- Joins two tubes of a robot's forearm, the thinner one inside the thicker.
- Datum: the end face of the thick tube, sizes along its axis.
- Thick tube: Ø50 × 2.5 mm wall, drawn, with four Ø4.3 holes on the diagonals 14 mm inside its end.
- Thin tube: Ø42 × 4 mm wall. It starts 46 mm inside the datum, runs on outward, and has M4 threads in line with those holes.
- Load: 38 N m of bending, 12 N m of twist, without play.
- Room: a torch can lie 31 mm from the axis, outside the thick tube.
- Rain must not enter the joint.
- 25 a year.

Drawn tubes vary a little, so a tight fit can't be counted on. The bush is turned from 6061 with 0.2 mm of play on each diameter, Ø44.8 outside and Ø42.2 inside, and adhesive fills both gaps and seals them.

It fills the whole 46 mm overlap. Bending then acts as a couple about 31 mm apart, 1.2 kN each way. That presses the outer bond with 1.2 MPa on average. Four Ø4.3 holes let the M4 screws pass through into the thin tube, which hold the parts while the glue cures and back it up later.

Outside the tube a collar of Ø53, 20 mm long, stops the bush at the right depth, covers the cut end and supports the thin tube further out. It stays 4.5 mm clear of the torch.

CAD program (CadQuery, mm):

```python
"""Reducing bush. z runs outward along the forearm from the elbow's axis; the datum, the thick tube's end face, lies at z = 466 (FORE_END)."""

import cadquery as cq

FORE_D = 50
OUTER_D = 42
FORE_WALL = 2.5
REDUCER_START = 420
FORE_END = 466
REDUCER_END = 486
REDUCER_SCREWS_AT = 452
GLUE_GAP = 0.2  # on the diameter, where a drawn tube is bonded

DIAGONALS = (45, 135, 225, 315)


def make_reducing_bush():
    r, s = (OUTER_D + GLUE_GAP) / 2, (FORE_D - GLUE_GAP) / 2 - FORE_WALL
    bush = (
        cq.Workplane("XZ")
        .polyline([
            (r, REDUCER_START),
            (s - 0.4, REDUCER_START),
            (s, REDUCER_START + 0.4),
            (s, FORE_END),
            (26.5, FORE_END),
            (26.5, REDUCER_END - 1.5),
            (26.5 - 1.5, REDUCER_END),
            (r + 0.5, REDUCER_END),
            (r, REDUCER_END - 0.5),
        ])
        .close()
        .revolve(360, (0, 0, 0), (0, 1, 0))
    )
    screw_hole = cq.Workplane("YZ", origin=(s, 0, REDUCER_SCREWS_AT)).circle(4.3 / 2).extrude(-4)
    for a in DIAGONALS:
        bush = bush.cut(screw_hole.rotate((0, 0, 0), (0, 0, 1), a))
    return bush


result = make_reducing_bush()
```
